The handle of a drive carrier turns on this pin, which stands upright in two ears of a zinc bezel.

Heights are from the bezel's underside (mm).

- Upper ear: 2.5 mm hole, with a seat 5.7 across at 7.4. The bezel's top is at 8, and the next carrier's underside at 9.3.
- Lower ear: top face at 1.45; 1.8 mm hole, countersunk at 90° to 2.9 at the underside, where nothing may stand out.
- Between the ears: the handle's 2.5 mm bore, which must turn freely through 45°, and a spring coil 3.0 wide inside.
- Side load up to 500 N, centred at 3.3 and shared by the ears, when someone leans on the open handle.
- Fitted from above once the handle is in place, and never removed.
- 200,000 a year, in dry air.

Closing an ordinary rivet would squeeze the ears onto the handle and jam it. This one is stepped. A shoulder stands on the lower ear at 1.45 mm and takes the closing force, so the slot keeps its height.

The shank is 2.44 mm thick, which leaves 0.06 mm of play in the bores. Below the shoulder the tail is 1.74 mm. It is the weakest section: the lower ear takes about 300 N, which gives 300 / 2.38 = 126 MPa in shear. Bending at the step adds to this and has to be tested.

C10C steel suits both steps of the work. It is cold-headed from wire, then soft enough for its tail to be upset into the countersink. The finished tail ends at 0.1 mm, so nothing stands out below.

The head is 5 mm across and 0.7 mm thick. It lies in its seat, and its top at 8.1 mm clears the next carrier. Nickel plating protects the pin.

The part in CadQuery (millimetres):

```python
"""Rivet."""

import cadquery as cq
from math import pi, radians, tan

core_draft = 1.5
front_y = 16.3
pivot = (-33, 10.5)
fork_z = 1.3
rivet_head = 5
head_t = 0.7
head_z = 7.4
pivot_hole, tail_hole, tail_sink, rivet_play = 2.5, 1.8, 2.9, 0.06
fork_floor_z = fork_z + (front_y - pivot[1]) * tan(radians(core_draft))


def rivet_profile(staked):
    """A shoulder rivet: the handle turns on the shank, the tail is upset under the bezel."""
    shank_r, tail_r, top = (pivot_hole - rivet_play) / 2, (tail_hole - rivet_play) / 2, head_z + head_t
    sink_z, flush_z = (tail_sink - tail_hole) / 2, 0.1
    upset_r = tail_sink / 2 - flush_z
    upset_volume = pi * (sink_z - flush_z) / 3 * (upset_r**2 + upset_r * tail_hole / 2 + tail_hole**2 / 4)
    end_z = sink_z - upset_volume / (pi * tail_r**2)
    tail = [(0, flush_z), (upset_r, flush_z), (tail_hole / 2, sink_z), (tail_r, sink_z)] if staked else [(0, end_z), (tail_r, end_z)]
    head = [(rivet_head / 2, head_z), (rivet_head / 2, top - 0.15), (rivet_head / 2 - 0.15, top), (0, top)]
    return [*tail, (tail_r, fork_floor_z), (shank_r - 0.15, fork_floor_z), (shank_r, fork_floor_z + 0.25), (shank_r, head_z), *head]


staked = True

rivet = (
    cq.Workplane("XZ")
    .polyline(rivet_profile(staked))
    .close()
    .revolve(360, (0, 0, 0), (0, 1, 0))
)

result = rivet
```
